A white cover for the front of a humanoid's hip fork, which shows between pelvis and thigh. Datum: the hip's centre, where its three axes meet; y points backward, z up.

- Fork: 46 mm wide, front face at y = -66 up to about z = 44, then leaning back to y = -42 at z = 68, and upright from there to its top at z = 105. It has M3 threads in both sides at y = -33, z = 80.
- Roll drive: turns behind the fork's front, from y = -59 back, with a radius of 43 mm about y.
- Thigh shell: its front face, at y = -70, has a notch of 58 mm radius round the cover. It lifts 90° forward, swings 30° back, and rolls 30° outward and 10° inward. In front, the notch's edge comes no nearer than 89 mm to the centre.
- Pelvis shell: its lower edge is at z = 104; the fork turns ±30° under it.
- No load but knocks. Visible, painted.
- The cover must come off without taking out the leg.
- 20 a year.

The thigh's notch swings round the hip's centre in every direction, so the safe shape is whatever fits inside a ball. I trim the front to a ball of 86.5 mm radius, 2.5 mm inside the notch's nearest edge. Within it, a disc of 44 mm radius covers the fork's lower end. A 64 mm wide neck rises from it, leans back with the ball, and ends at z = 103, just under the pelvis. Up there it leaves the ball, and has only the notch's opening to stand in. That is enough while the thigh lifts straight forward: at 90°, 4 mm are left at the neck's front corners. But if the level thigh also rolls by 5° to either side, the notch's edge hits them, and the hip can roll 30°. A slimmer neck won't cure this, as the fork itself is hit at 13°. So I ask the designer of the robot's motion control to hold the roll to 2° while the thigh is lifted beyond 80°, and to 12° at any other lean forward or back. With the thigh upright the hip keeps its full roll: at 30° the notch's sides still pass the neck by 2 mm. Until these limits are set, the leg isn't to be driven with the thigh's shell on, even without the cover.

Below, the cover is a dish only 10 mm deep, from y = -70 to -60, because the roll drive turns right behind. Its inner face clears the fork's flat front by 1.5 mm; higher up, where both lean back, 0.7 mm is left at the fork's side edges. A 12 mm wide tab hangs under the disc.

The neck is open at the back and the top, so the cover slides on from the front. Two bosses reach in to the fork's sides for the M3 screws.

Twenty a year don't pay for a mould. It is printed in ABS with 2.5 mm walls, then filled and painted.

CAD program (FreeCAD, mm):

```python
"""Hip cover."""

import math

import FreeCAD as App
import Part
from FreeCAD import Vector

WALL = 2.5
HIP_CHEEK = 44
HIP_NECK = 32
CHEEK_FRONT, HIP_BALL = -70, 86.5  # face of the keyhole covers; the ball outside which the thigh's notch swings
HIP_TAB = (12, 56)  # the tab under a keyhole cover: its width, and its end below the hip
YOKE_WIDE = 23
YOKE_TOP = 105
X, Y = Vector(1, 0, 0), Vector(0, 1, 0)
FAR = 500

GRIP = 3
CLEARANCE = 3.4
WELL = 6


# Each screw has a seat under its head, and a way out of the work.
KEYHOLE_SCREWS = [(Vector(s * (YOKE_WIDE + GRIP), -33, 80), X * s) for s in (1, -1)]


def keyhole_skin(inset=0):
    """The cover of the hip's yoke: a disc on a neck that leans back, so that the thigh can rise to the level."""
    neck, top = HIP_NECK - inset, YOKE_TOP - 2 + inset
    cheek, front = HIP_CHEEK - inset, CHEEK_FRONT + inset
    shoulder = math.sqrt(cheek**2 - neck**2)  # where the disc meets the sides of the neck

    right, left = Vector(neck, front, shoulder), Vector(-neck, front, shoulder)
    arc = Part.Arc(right, Vector(0, front, -cheek), left).toShape()
    sides = Part.makePolygon([left, Vector(-neck, front, top), Vector(neck, front, top), right])
    keyhole = Part.Face(Part.Wire([arc] + sides.Edges)).extrude(Y * (-30 - front))
    keyhole = keyhole.common(Part.makeSphere(HIP_BALL - inset))

    y = -47 + inset
    back = Part.makeBox(2 * neck, 42 + inset - y, top - 40, Vector(-neck, y, 40))
    corners = [e for e in back.Edges
               if abs(abs(e.CenterOfMass.x) - neck) < 0.01 and abs(e.CenterOfMass.y - y) < 0.01]
    back = back.makeFillet(7 - inset, corners)
    return keyhole.fuse(back).removeSplitter()


def posts(screws, d=14, long=45):
    """Bosses under a shell's screws, from the frame out to the wall."""
    return [Part.makeCylinder(d / 2, long, seat - way * GRIP, way) for seat, way in screws]


def clear(screws, sunk):
    """Clearance holes, counterbored by sunk."""
    holes = [Part.makeCylinder(CLEARANCE / 2, GRIP, seat - way * GRIP, way) for seat, way in screws]
    wells = [Part.makeCylinder(WELL / 2, sunk, seat, way) for seat, way in screws]
    return holes + wells


# A skin less its room; the bosses stay standing in the room.
room = keyhole_skin(WALL).cut(posts(KEYHOLE_SCREWS, 11, 10))
cover = keyhole_skin().cut(room)

behind = [(-60, -60), (60, -60), (60, 66), (-34, 66), (-60, 40), (-60, -60)]
behind = Part.Face(Part.makePolygon([Vector(-FAR, y, z) for y, z in behind]))
cover = cover.cut(behind.extrude(X * (2 * FAR)))

width, end = HIP_TAB
tab = Part.makeBox(width, 4, 1 - HIP_CHEEK + end, Vector(-width / 2, -64, -end))
tab = tab.makeFillet(2, [e for e in tab.Edges
                         if abs(abs(e.CenterOfMass.x) - width / 2) < 0.01 and abs(e.CenterOfMass.z + end) < 0.01])
cover = cover.fuse(tab).removeSplitter()

cover = cover.cut(clear(KEYHOLE_SCREWS, 30))

result = cover.removeSplitter()
Part.show(result)
```
